This body stands at the bottom of a twin-tube damper and passes oil between cylinder and reservoir. Heights count from the floor it stands on.

- Floor: a 42.2 mm locating bore, 4 mm high, with a central pocket 20 mm across and 4 mm deep.
- The inner tube, 32 mm bore and 36 mm outside, rests on the body at 18 mm.
- The transfer tube starts at 9.2 mm, with a 38.2 mm bore. It floats and must be sealed against 200 bar.
- An M8 bolt holds the valves. Below hang 22 mm discs and a 24 mm washer, 9.8 mm deep with the bolt's head. On top lies a 29 mm check disc with windows on a 17.6 mm circle.
- Outflow passes the lower discs; return flow, 0.5 litres a second in a wheel drop at the firmest setting, lifts the check disc.
- The inner tube presses down with about 14 kN.
- 20,000 a year.

Eighteen straight ports and four legs suit pressing and sintering in steel; only the hub, its groove and the disc seats are turned.

The legs are 7 mm high, so the bolt's head dips 2.8 mm into the pocket and keeps 1.2 mm clear. Four gaps 10 mm wide let the oil out between them. The legs carry 14 kN at under 40 MPa.

The legs, 42 mm across, centre the body, and their flange stays 0.2 mm below the floating tube. The 38.1 mm hub above it holds an O-ring and ends at 18 mm, where the inner tube rests. A 31.9 mm spigot, 5 mm high, enters that tube.

Six 2.2 mm ports on a 17.6 mm circle feed the lower discs. Twelve on 24.8 mm start just outside those discs and carry the return flow: 500 cm³/s through 46 mm² is 11 m/s. Shallow ring recesses join the port mouths at the valves.

The part in CadQuery (millimetres):

```python
"""Base valve; z = 0 is the underside of its flange, 7 mm above the floor. With stock on its seats it is the blank as sintered."""

import math
import cadquery as cq

EDGE = 0.5  # edge break
BIG_GLAND = 1.6
BIG_GROOVE = 2.7
CYLINDER_BORE = 32
TRANSFER_D = 42
TRANSFER_SEAT_D = 38.2
SPIGOT_D, SPIGOT_H = CYLINDER_BORE - 0.1, 5  # enters the inner tube
HUB_D, HUB_H, HUB_RING = TRANSFER_SEAT_D - 0.1, 9, 4  # enters the transfer tube; the middle of its O-ring lies so far above the flange
HUB_ROOT = TRANSFER_SEAT_D - 2 * BIG_GLAND
PIN_M = 8
VALVE_HOLE, PORT_D, GALLERY_W, GALLERY_DEPTH = PIN_M + 0.1, 2.2, 2.5, 0.7
INNER_PORTS, INNER_CIRCLE, OUTER_PORTS, OUTER_CIRCLE = 6, 17.6, 12, 24.8
FOOT_D, FOOT_FLANGE, LEG_H, LEG_BORE, LEG_GAP = TRANSFER_D, 2, 7, 30, 10
FOOT_H = FOOT_FLANGE + HUB_H + SPIGOT_H


def ring(*corners):
    """Half section, from (diameter, z) corners, revolved about Z."""
    return cq.Workplane("XZ").polyline([(d / 2, z) for d, z in corners]).close().revolve(360, (0, 0), (0, 1))


def barrel(d, z0, z1):
    return cq.Workplane("XY", origin=(0, 0, z0)).circle(d / 2).extrude(z1 - z0)


def groove(root, outer, middle, width):
    z0, z1 = middle - width / 2, middle + width / 2
    return ring((root, z0), (outer, z0), (outer, z1), (root, z1))


def valve_ports(piece, height, stock):
    """Inner ports lead down to the valve discs, outer ports up to the check disc; galleries join their mouths."""
    piece = piece.cut(barrel(VALVE_HOLE, -stock, height + stock))
    for circle, count, start in ((INNER_CIRCLE, INNER_PORTS, 0), (OUTER_CIRCLE, OUTER_PORTS, 180 / OUTER_PORTS)):
        ports = (
            cq.Workplane("XY", origin=(0, 0, -stock))
            .polarArray(circle / 2, start, 360, count)
            .circle(PORT_D / 2)
            .extrude(height + 2 * stock)
        )
        piece = piece.cut(ports)
    mouth = GALLERY_W + 2 * (GALLERY_DEPTH + stock) * math.tan(math.radians(10))
    for circle, face, floor in ((INNER_CIRCLE, -stock, GALLERY_DEPTH), (INNER_CIRCLE, height + stock, height - GALLERY_DEPTH),
                                (OUTER_CIRCLE, height + stock, height - GALLERY_DEPTH)):
        piece = piece.cut(ring((circle - mouth, face), (circle + mouth, face), (circle + GALLERY_W, floor),
                               (circle - GALLERY_W, floor)))
    return piece


stock = 0

shoulder = FOOT_FLANGE + HUB_H
legs = (
    barrel(FOOT_D, -LEG_H, 0)
    .faces("<Z").edges().chamfer(EDGE)
    .cut(barrel(LEG_BORE, -LEG_H, 0))
    .cut(cq.Workplane("XY").box(2 * FOOT_D, LEG_GAP, 2 * LEG_H))
    .cut(cq.Workplane("XY").box(LEG_GAP, 2 * FOOT_D, 2 * LEG_H))
)
hub = barrel(HUB_D, 0, shoulder)
if not stock:
    hub = hub.faces(">Z").edges().chamfer(EDGE)
    hub = hub.cut(groove(HUB_ROOT, HUB_D, FOOT_FLANGE + HUB_RING, BIG_GROOVE))

piece = (
    barrel(FOOT_D, 0, shoulder if stock else FOOT_FLANGE)
    .union(legs)
    .union(hub)
    .union(barrel(SPIGOT_D, 0, FOOT_H + stock))
)
if stock:
    piece = piece.union(barrel(LEG_BORE, -stock, 0))

result = valve_ports(piece, FOOT_H, stock)
```
